A stuck orchard robot is pulled out by its nose. This part spans the nose and carries the shackle.

- It fits between two upright 5 mm side plates whose inner faces are 600 mm apart. Each has one 11 mm hole on the part's axis, for an M10 x 25 screw from outside.
- Two 8 mm thick shackle lugs are welded on, centred 20 mm either side of the middle. They are bored to suit the part.
- Pull: 4.4 kN straight forward, at worst all on one lug.
- The hull's sloping nose plate lies about 66 mm behind the axis.
- Outdoors, in mud and stones.
- 100 a year.

The pull on one lug bends the part like a beam on two supports: 4,400 x 280 x 320 / 600 = 657 N m. A round bar of 30 mm has a section modulus of 2,651 mm³, so it takes 248 MPa. S355 yields at about 345 MPa in this size; S235 would bend. At 25 mm the stress would be 428 MPa, too much for either.

Bright round bar needs no machining outside: the lugs slide on and are welded where they belong. It is sawn to 600 mm, and each end is tapped M10, 23 mm deep. The screws reach 20 mm in after the side plates, two diameters of thread. The bending moment is almost nil at the ends, so the tapped holes don't weaken the bar where it matters. It is powder coated after welding, with the threads masked.

CAD program (build123d, mm):

```python
"""Tow bar."""

from build123d import *

HULL_X = 300
BAR_D = 30


def holes(plane, points, d, depth):
    """Round holes from plane, depth along its normal."""
    extrude([plane * Face(Wire.make_circle(d / 2)).moved(Pos(*p)) for p in points], depth, dir=plane.z_dir, mode=Mode.SUBTRACT)


BAR_THREAD = 23  # M10 in each end

with BuildPart() as part:
    Cylinder(BAR_D / 2, 2 * HULL_X)
    for end in (Plane.XY.offset(-HULL_X), Plane.YX.offset(-HULL_X)):
        holes(end, [(0, 0)], 10, BAR_THREAD)
        holes(end, [(0, 0)], 8.5, BAR_THREAD + 4)

result = part.part
```
